A potted motor controller hangs under a robot gripper and needs a flat support along its whole length. The controller is 31 mm wide, 48 mm long and weighs 55 g. Measured forward from the tool flange's face, it lies from 14 to 62 mm, while the gripper above it ends at 56 mm and has a seam at 49 mm. Two M3 x 30 screws, 20 mm apart and 24 mm from the same face, pass through the controller into threads 7.5 mm deep; their heads bear 21 mm from its mounting face. The place is wiped, and up to 4,000 are needed a year.

A flat plate between gripper and controller does the job: it bridges the seam and runs on over the last 6 mm of the box. I give it the controller's own outline, 31 x 48 mm with 1.5 mm corners, so that no edge stands out to catch a cloth.

The screws fix the thickness. They reach 30 - 21 = 9 mm past the box, so a 3 mm plate leaves 6 mm in the thread and 1.5 mm free below the screw's end. The load is only about 0.5 N, which 3 mm of 6061-T6 doesn't notice.

Two 3.4 mm holes let the same screws hold plate and box together. The shape has no bend or step, so it is laser cut and tumbled.

The part in FreeCAD (millimetres):

```python
"""Controller shelf."""

import FreeCAD as App
import Part
from FreeCAD import Vector

BOX, BOX_Z, BOX_SCREWS, BOX_SCREW_Z, SHELF_T = (31, 29, 48), 38, 20, 24, 3
CLEARANCE = {2: 2.4, 3: 3.4, 4: 4.5, 5: 5.5, 6: 6.6, 8: 9}
BOX_SCREW_PLACES = [(x * BOX_SCREWS / 2, BOX_SCREW_Z) for x in (-1, 1)]

shelf = Part.makeBox(BOX[0], BOX[2], SHELF_T, Vector(-BOX[0] / 2, BOX_Z - BOX[2] / 2, 0))
corners = [e for e in shelf.Edges if e.BoundBox.ZLength > SHELF_T / 2]
shelf = shelf.makeFillet(1.5, corners)

for x, y in BOX_SCREW_PLACES:
    shelf = shelf.cut(Part.makeCylinder(CLEARANCE[3] / 2, SHELF_T + 2, Vector(x, y, -1)))

result = shelf
Part.show(result)
```
